This is the front half of a seated toy's hollow trunk and legs; it meets the rear shell at y = 8 (mm; x from the middle, y forward, z from the floor), where the trunk is 80 wide at z = 19 to 26 and 44 at the neck, and the feet reach x = ±67. The rear shell sends 2.6 mm screws to x = ±54, z = 13 (meeting at y = 18) and x = ±43, z = 43.5, and has pilots for 2.2 mm screws at x = ±16.7, z = 78.3; a base closes the bottom at z = 7, with 2.6 mm screws at x = ±45, y = 35 through posts that reach up to z = 9.2. The head rests at z = 82 with up to 100 N, on a neck 20 wide that ends at y = 15 above a wider flange, while arm hubs 9.4 across turn at x = ±21, y = 8 under 16 mm balls at z = 67, and a knock presses a hub outward with 60 N at z = 57; 200,000 a year.

The shell has to locate on its twin, trap the neck and steady both arms, all in one piece. Injection-moulded ABS, 2 mm thick, gives the bosses and ribs for that and takes tapping screws. It leaves the mould forward, so its walls are drafted from the seam, and a slide forms the open bottom.

A lip 1.2 mm high enters the rear shell and stops the walls from sliding past each other. It is left out beside the screws. The bosses for the rear shell's screws are 5.2 mm across with pilots 12 mm deep.

A deck 2.4 mm thick closes the neck. Its opening is 20.2 mm wide where it holds the collar's front corners, and widens by 3 degrees toward the seam, so that the collar slides in easily. The flange is caught beneath.

Half of each shoulder hole, 17 mm across, lies on the seam. Below it a rib 1.4 mm thick stands 0.4 mm clear of the hub, and shares the 60 N with the rear shell's rib.

The model, in build123d:

```python
"""Front body."""

from functools import cache
from math import copysign, cos, hypot, radians, sin, tan
from build123d import *

REAR, FRONT = -1, 1
LEFT, RIGHT = -1, 1  # as seen from behind
SIDES = (LEFT, RIGHT)
WALL = 2  # shells of head and body
THIN = 1.5  # the tie at a neck screw's boss is half the boss and this much high
DRAFT = 1
RIB_DRAFT, TAPER = 0.6, -0.55  # ribs widen to their roots and holes narrow to their floors
SHUT_DRAFT = 3  # the sides of a notch in which cavity and core shut on each other
COVE_R, ROOT_R, BOSS_ROOT_R = 0.75, 0.5, 0.6  # inside corners between two walls, at the roots of ribs, and at those of long bosses
GAP = 0.15  # the rear shell's rebate is this much deeper than the lip is high
LIP_H, LIP_FROM, LIP_TO, REBATE, LIP_GAP = 1.2, 1.03, 1.97, 0.95, 9.5  # the seam's lip and rebate, measured in from the skin
BIG_PILOT = 2.1
BIG_BOSS = 5.2
SMALL_CLEAR = 2.5
SMALL_WELL = 4.6
WELL_FLOOR = 1.6
PILOT_DEPTH = 7.5
DEEP_PILOT = 12
TORSO = [(5, 29, -42, 35), (12, 36.5, -51.5, 37.5), (19, 40, -55.5, 38.4), (26, 40, -56.5, 38.5), (33, 38.5, -54, 38), (41, 36, -48, 36.5), (49, 32.5, -41, 34.5),
         (57, 28.5, -34, 32), (64, 25.5, -28.5, 29.5), (69.5, 24, -24.2, 27.5), (75, 23, -21.2, 25), (80, 22.3, -19.5, 23), (85, 22, -17.5, 22)]
FULLNESS = {REAR: 3.1, FRONT: 2.3}  # 2 would be an ellipse
BODY_SEAM_Y, BODY_BOTTOM, NECK_TOP, LAND = 8, 7, 82, 0.9
THIGH_X, THIGH_Z, THIGH_W, THIGH_H, THIGH_L = 34, 33, 20, 19, {REAR: 23, FRONT: 32}
HIP_X, HIP_Z, HIP_W, HIP_H, HIP_L = 36, 14, 19, 15, {REAR: 21, FRONT: 24}  # blends thigh, foot and trunk
FOOT_X, FOOT_Z, FOOT_W, FOOT_H, FOOT_L = 46, 5, 21, 18, {REAR: 28, FRONT: 38}
FOOT_RIM, FOOT_RIM_H = 0.6, 2.2
FOOT_WELL, THIGH_WELL = (54, 13), (43, 43.5)  # x, z
FOOT_WELL_END = 18
STINGER_Z, STINGER_ROOT_Y, STINGER_TIP_Y, STINGER_TIP_R, STINGER_ANGLE, STINGER_RISE, STINGER_BLEND = 26.5, -50, -65.5, 5, 28, 9, 2
DECK_T = 2.4
COLLAR_W = 20
COLLAR_END = {REAR: -5, FRONT: 15}
COLLAR_PLAY = 0.1
NECK_SCREW = (16.7, 78.3)
SHOULDER_X, SHOULDER_Z, SHOULDER_R, SHOULDER_GAP = 21, 67, 8, 0.5
STEADY_Z, STEADY_T, STEADY_X, STEADY_PLAY = 56.9, 1.4, 18.5, 0.3  # ribs of both body shells back up each shoulder against a knock
SHOULDER_HUB_D = 9.6
BASE_BOSS_Z = 9.2
BASE_SCREW_X, BASE_SCREW_Y = 45, {REAR: -9, FRONT: 35}


def peg(d, start, end, draft=RIB_DRAFT):
    """A round post or hole that is d across at start and widens by the draft toward end."""
    way = Vector(end) - Vector(start)
    plane = Plane(start, z_dir=way)
    if not draft:
        return Solid.make_cylinder(d / 2, way.length, plane)
    return Solid.make_cone(d / 2, d / 2 + way.length * tan(radians(draft)), way.length, plane)


def peg_y(d, at, y0, y1, draft=RIB_DRAFT):
    return peg(d, (at[0], y0, at[1]), (at[0], y1, at[1]), draft)


def peg_z(d, at, z0, z1, draft=RIB_DRAFT):
    return peg(d, (*at, z0), (*at, z1), draft)


def room(x=(-200, 200), y=(-200, 200), z=(-200, 200)):
    """All that lies between the given limits."""
    low, high = zip(sorted(x), sorted(y), sorted(z))
    return Solid.make_box(*(b - a for a, b in zip(low, high)), Plane(low))


def rib(width, height, start, end, x_dir=(1, 0, 0), draft=RIB_DRAFT, corner=0):
    """A rectangular rib or pocket that has its size at start and widens by the draft toward end."""
    way = Vector(end) - Vector(start)
    grow = way.length * tan(radians(draft))
    with BuildPart() as part:
        for at, more in ((start, 0), (end, grow)):
            with BuildSketch(Plane(at, x_dir=x_dir, z_dir=way)):
                if corner:
                    RectangleRounded(width + 2 * more, height + 2 * more, corner + more)
                else:
                    Rectangle(width + 2 * more, height + 2 * more)
        loft(ruled=True)
    return part.solid()


def inside_corners(part, within=None):
    """The edges at which two faces meet in a sharp hollow corner; with a shape, only those whose middle lies in it."""
    seen, corners = {}, []
    for face in part.faces():
        for edge in face.edges():
            first = seen.setdefault(edge, face)
            if first != face and edge.length > 0.01 and (within is None or within.is_inside(edge @ 0.5)):
                a, b = first.normal_at(edge @ 0.5), face.normal_at(edge @ 0.5)
                if a.get_angle(b) > 30 and a.cross(b).dot(edge % 0.5) > 0:
                    corners.append(edge)
    return corners


def round_roots(part, feature, radius=ROOT_R):
    """Rounds the corners in which a rib or boss meets what it stands on."""
    fillet([edge for edge in inside_corners(part) if edge.length > 2 * WALL and feature.is_inside(edge @ 0.5, 1e-3)], radius)


def egg(centre, width, length, height, inset=0.0):
    """An ellipsoid with these half axes along x, y and z."""
    ball = Solid.make_sphere(1, Plane((0, 0, 0), x_dir=(0, 0, -1), z_dir=(0, 1, 0)))
    stretch = Matrix([[width - inset, 0, 0, centre[0]], [0, length - inset, 0, centre[1]], [0, 0, height - inset, centre[2]], [0, 0, 0, 1]])
    return ball.transform_geometry(stretch)


def lip(solids, y, toward, height):
    """The section of these solids at a seam, drawn out past it."""
    faces = [f for s in solids for f in (s & Face.make_rect(400, 400, Plane.XZ.offset(-y))).faces()]
    with BuildPart() as part:
        for face in faces:
            extrude(face, height, dir=(0, toward, 0))
    return part.part


def lip_gaps(wells, y):
    """The lip is left out where the tube of a well stands against the wall."""
    return [peg_y(2 * LIP_GAP, at, y + 1, y - 2 * LIP_H, 0) for at in wells]


@cache
def torso(side, inset=0.0):
    """The rear or front of the trunk, a little past the seam."""
    def point(row, angle):
        z, width, back, belly = TORSO[row]
        c, s, n = cos(radians(angle)), sin(radians(angle)), FULLNESS[side]
        reach = (abs(c) ** n + abs(s) ** n) ** (-1 / n)
        depth = abs((back if side == REAR else belly) - BODY_SEAM_Y) * reach * s
        return Vector((width - depth * tan(radians(DRAFT))) * reach * c, BODY_SEAM_Y + side * depth, z)

    def shifted(row, angle):
        along = (point(row, angle + 1) - point(row, angle - 1)).normalized()
        outward = Vector(along.Y, -along.X) * side
        rise = point(min(row + 1, len(TORSO) - 1), angle) - point(max(row - 1, 0), angle)
        return point(row, angle) - outward * inset * hypot(1, rise.dot(outward) / rise.Z)

    sections = []
    for row in range(len(TORSO)):
        points = [shifted(row, angle) for angle in range(-10, 191, 10)]
        sections.append(Wire([Edge.make_spline(points, parameters=list(range(len(points)))), Edge.make_line(points[-1], points[0])]))
    return Solid.make_loft(sections)


def thigh(hand, side, inset=0.0):
    return egg((hand * THIGH_X, BODY_SEAM_Y, THIGH_Z), THIGH_W, THIGH_L[side], THIGH_H, inset)


def hip(hand, side, inset=0.0):
    return egg((hand * HIP_X, BODY_SEAM_Y, HIP_Z), HIP_W, HIP_L[side], HIP_H, inset)


def foot(hand, side, inset=0.0):
    return egg((hand * FOOT_X, BODY_SEAM_Y, FOOT_Z), FOOT_W, FOOT_L[side], FOOT_H, inset)


def stinger(inset=0.0):
    slope = radians(STINGER_ANGLE)
    r, centre = STINGER_TIP_R - inset, STINGER_TIP_Y + STINGER_TIP_R
    root_y = STINGER_ROOT_Y + 2 * inset
    with BuildPart() as part:
        with BuildSketch(Plane.XY.offset(STINGER_Z)):
            with BuildLine():
                tip = CenterArc((0, centre), r, -90, 90 - STINGER_ANGLE)
                Polyline(tip @ 1, (r / cos(slope) + (root_y - centre) * tan(slope), root_y), (0, root_y), tip @ 0)
            make_face()
        revolve(axis=Axis((0, 0, STINGER_Z), (0, 1, 0)))
    return part.solid().rotate(Axis((0, TORSO[3][2], STINGER_Z), (-1, 0, 0)), STINGER_RISE)


def limbs(side, inset):
    return [torso(side, inset), *(limb(hand, side, inset) for hand in SIDES for limb in (thigh, foot, hip))]


def between(side, low, high, past=0.0):
    """What lies between two heights on one side of the body's seam; both faces are drafted away from it."""
    with BuildPart() as part:
        with BuildSketch(Plane.YZ):
            ends = [(BODY_SEAM_Y + side * run, run * tan(radians(RIB_DRAFT))) for run in (-past, 90)]
            Polygon(*[(y, low + rise) for y, rise in ends], *[(y, high - rise) for y, rise in ends[::-1]], align=None)
        extrude(amount=100, both=True)
    return part.solid()


@cache
def figure(side, inset=0.0, past=0.0):
    """Trunk, legs and stinger as one solid, on one side of the seam; a hollow runs past the open ends."""
    with BuildPart() as part:
        for limb in limbs(side, inset):
            add(limb)
        if side == REAR:
            add(stinger(inset))
        if side == REAR and not inset:
            fillet(part.edges(Select.NEW), STINGER_BLEND)
        add(between(side, BODY_BOTTOM - past / 2, NECK_TOP + past, past), mode=Mode.INTERSECT)
    return part.part


def sole(side, more, z0, z1):
    """The outline of both feet on one side of the seam."""
    with BuildPart() as part:
        with BuildSketch(Plane.XY.offset(z0)):
            with Locations(*[(hand * FOOT_X, BODY_SEAM_Y) for hand in SIDES]):
                Ellipse(FOOT_W + more, FOOT_L[side] + more)
        extrude(amount=z1 - z0)
        add(room(y=(BODY_SEAM_Y, side * 200)), mode=Mode.INTERSECT)
    return part.part


def floor_plan(limb, z0, z1):
    """The outline of a limb at the bottom of the body."""
    outline = (limb & Face.make_rect(200, 200, Plane.XY.offset(BODY_BOTTOM))).face()
    return Solid.extrude(Pos(0, 0, z0 - BODY_BOTTOM) * outline, (0, 0, z1 - z0))


def shoulder_holes(more=0.0):
    return peg(2 * (SHOULDER_R + SHOULDER_GAP + more), (-40, BODY_SEAM_Y, SHOULDER_Z), (40, BODY_SEAM_Y, SHOULDER_Z), 0)


def hub_rooms(side):
    """The room in which each shoulder's hub turns, from under its rib up into the shoulder hole. It runs on straight past the seam."""
    low, high = STEADY_Z - WALL, SHOULDER_Z - SHOULDER_R + WALL
    with BuildPart() as rooms:
        with BuildSketch(Plane.XY.offset(low)):
            for hand in SIDES:
                SlotCenterPoint((hand * SHOULDER_X, BODY_SEAM_Y - side * WALL), (hand * SHOULDER_X, BODY_SEAM_Y), SHOULDER_HUB_D + 2 * STEADY_PLAY)
        extrude(amount=high - low)
    return rooms.part


def body_wells():
    """Each screw of the body: its place, where the two shells meet, and the limb that it lies in."""
    return [((hand * x, z), meet, limb, hand) for hand in SIDES for (x, z), meet, limb in ((FOOT_WELL, FOOT_WELL_END, foot), (THIGH_WELL, BODY_SEAM_Y, thigh))]


def base_screws(side):
    return [(hand * BASE_SCREW_X, BASE_SCREW_Y[side]) for hand in SIDES]


def deck_opening(side):
    """It holds the collar by its corners, and widens toward the seam."""
    z = NECK_TOP - DECK_T / 2
    return rib(COLLAR_W + 2 * COLLAR_PLAY, 2 * DECK_T, (0, COLLAR_END[side] + side * COLLAR_PLAY, z), (0, BODY_SEAM_Y - side, z), draft=SHUT_DRAFT)


def neck_screws():
    return [(hand * NECK_SCREW[0], NECK_SCREW[1]) for hand in SIDES]


def neck_boss(side, d, at):
    """A boss or tube under the deck, tied to the side wall."""
    x, z = at[0] + copysign(d / 2, at[0]), at[1] + THIN / 2
    tie = rib(d, d / 2 + THIN, (x, BODY_SEAM_Y, z), (x, side * 30, z))
    return (peg_y(d, at, BODY_SEAM_Y, side * 30) + tie) & torso(side, WALL * 0.55) & room(z=(0, NECK_TOP - DECK_T / 2))


def body_half(side):
    """What both body shells have: wall, flared feet, seam, shoulder holes with their ribs, the neck's deck and bosses for the base."""
    with BuildPart() as shell:
        add(figure(side))
        add(sole(side, FOOT_RIM, 0, NECK_TOP) & between(side, BODY_BOTTOM, BODY_BOTTOM + FOOT_RIM_H))
        add(figure(side, WALL, 1), mode=Mode.SUBTRACT)
        add(floor_plan(torso(side, LAND), 0, BODY_BOTTOM + 2 * WALL), mode=Mode.SUBTRACT)
        for hand in SIDES:
            x = hand * (STEADY_X + 10)
            steady = rib(20, STEADY_T, (x, BODY_SEAM_Y, STEADY_Z), (x, side * 45, STEADY_Z)) & torso(side, WALL * 0.45)
            add(steady - hub_rooms(side))
            round_roots(shell, steady, COVE_R)
        if side == REAR:
            add(lip(limbs(side, REBATE), BODY_SEAM_Y, REAR, LIP_H + GAP), mode=Mode.SUBTRACT)
        else:
            ring = lip(limbs(side, LIP_FROM), BODY_SEAM_Y, REAR, LIP_H) - lip(limbs(side, LIP_TO), BODY_SEAM_Y, REAR, LIP_H)
            add(ring.cut(*lip_gaps([at for at, *_ in body_wells()], BODY_SEAM_Y)) & room(z=(BODY_BOTTOM + 1, SHOULDER_Z)))
        add(shoulder_holes(), mode=Mode.SUBTRACT)
        add(hub_rooms(side), mode=Mode.SUBTRACT)
        deck = rib(3 * COLLAR_W, 2 * DECK_T, (0, BODY_SEAM_Y, NECK_TOP), (0, side * 40, NECK_TOP))
        add((deck & torso(side, WALL * 0.4) & between(side, 0, NECK_TOP)) - deck_opening(side))
        round_roots(shell, deck, COVE_R)
        for hand, at in zip(SIDES, base_screws(side)):
            boss = peg_z(BIG_BOSS, at, BASE_BOSS_Z, FOOT_Z + FOOT_H)
            add(boss & foot(hand, side, WALL / 2))
            if side == FRONT:  # the rear bosses stand in the crease of the hip
                round_roots(shell, boss)
            add(peg_z(BIG_PILOT, at, BASE_BOSS_Z, BASE_BOSS_Z + PILOT_DEPTH - 0.4, TAPER), mode=Mode.SUBTRACT)
    return shell.part


with BuildPart() as shell:
    add(body_half(FRONT))
    for at, meet, limb, hand in body_wells():
        add(peg_y(BIG_BOSS, at, meet, 50) & limb(hand, FRONT, WALL / 2))
        round_roots(shell, peg_y(BIG_BOSS, at, meet, 50), BOSS_ROOT_R)
        add(peg_y(BIG_PILOT, at, meet, meet + DEEP_PILOT, TAPER), mode=Mode.SUBTRACT)
    for at in neck_screws():
        add(boss := neck_boss(FRONT, SMALL_WELL + 2.2, at))
        round_roots(shell, boss)
        add([peg_y(SMALL_WELL, at, BODY_SEAM_Y + WELL_FLOOR, 30, 0.55), peg_y(SMALL_CLEAR, at, BODY_SEAM_Y, 30, 0)], mode=Mode.SUBTRACT)

result = shell.part
```
